A rain seal is needed between the body of a seed-dropping drone and its lift-off cover, which six M3 screws pull down; 40 are needed a year. Measured from the body's centre, its outline has six flats 72 mm long, 166 mm out at every 60° from the x axis, joined by straight lines, four of which bend inward to (±122, ±82) mm. The seal lies on a ledge 2 mm below the closed cover, from 2.5 to 7 mm inside that outline, just outside 8 mm screw bosses centred 154 mm out on each flat; both printed faces may be a few tenths of a millimetre out of flat, and the cover comes off often.

The seal has to fill a 2 mm gap between two uneven faces, with only six screws pressing over more than a metre of edge. That calls for something soft, so I use closed-cell foam, which also soaks up no water. It is 3 mm thick and squeezed by a third, so a few tenths of unevenness still leave it pressed.

The strip is 4 mm wide, from 3 to 7 mm inside the body's outline. This leaves 0.5 mm to the ledge's outer wall for the foam to spread into, and 1 mm to the screw bosses. It follows the outline as one closed ring, since a butt joint would be the first place to leak. Laser cutting from sheet needs no die, which suits 40 a year.

CAD program (FreeCAD, mm):

```python
"""Gasket."""

import math
import FreeCAD as App
import Part
from FreeCAD import Vector

ARMS = 6
ARM_ANGLES = [k * 360 / ARMS for k in range(ARMS)]
FACE_R, FACE_HALF = 166, 36  # the flat round each arm
WAIST = (122, 82)  # the notch above each leg
LIP_W = 7
GASKET_W = 4
GASKET_T = 3


def corners(x, y):
    return [Vector(x, y, 0), Vector(-x, y, 0), Vector(-x, -y, 0), Vector(x, -y, 0)]


def body_plan(inset):
    """The body seen from above: a flat at each arm, straight nose and tail, a waist above each leg."""
    points = [
        App.Rotation(Vector(0, 0, 1), a).multVec(Vector(FACE_R, y, 0))
        for a in ARM_ANGLES
        for y in (-FACE_HALF, FACE_HALF)
    ] + corners(*WAIST)
    points.sort(key=lambda p: math.atan2(p.y, p.x))
    plan = Part.Face(Part.makePolygon(points + points[:1]))
    return plan.makeOffset2D(-inset, join=2)


outer = body_plan(LIP_W - GASKET_W).extrude(Vector(0, 0, GASKET_T))
inner = body_plan(LIP_W).extrude(Vector(0, 0, GASKET_T))
gasket = outer.cut(inner)

result = gasket
Part.show(result)
```
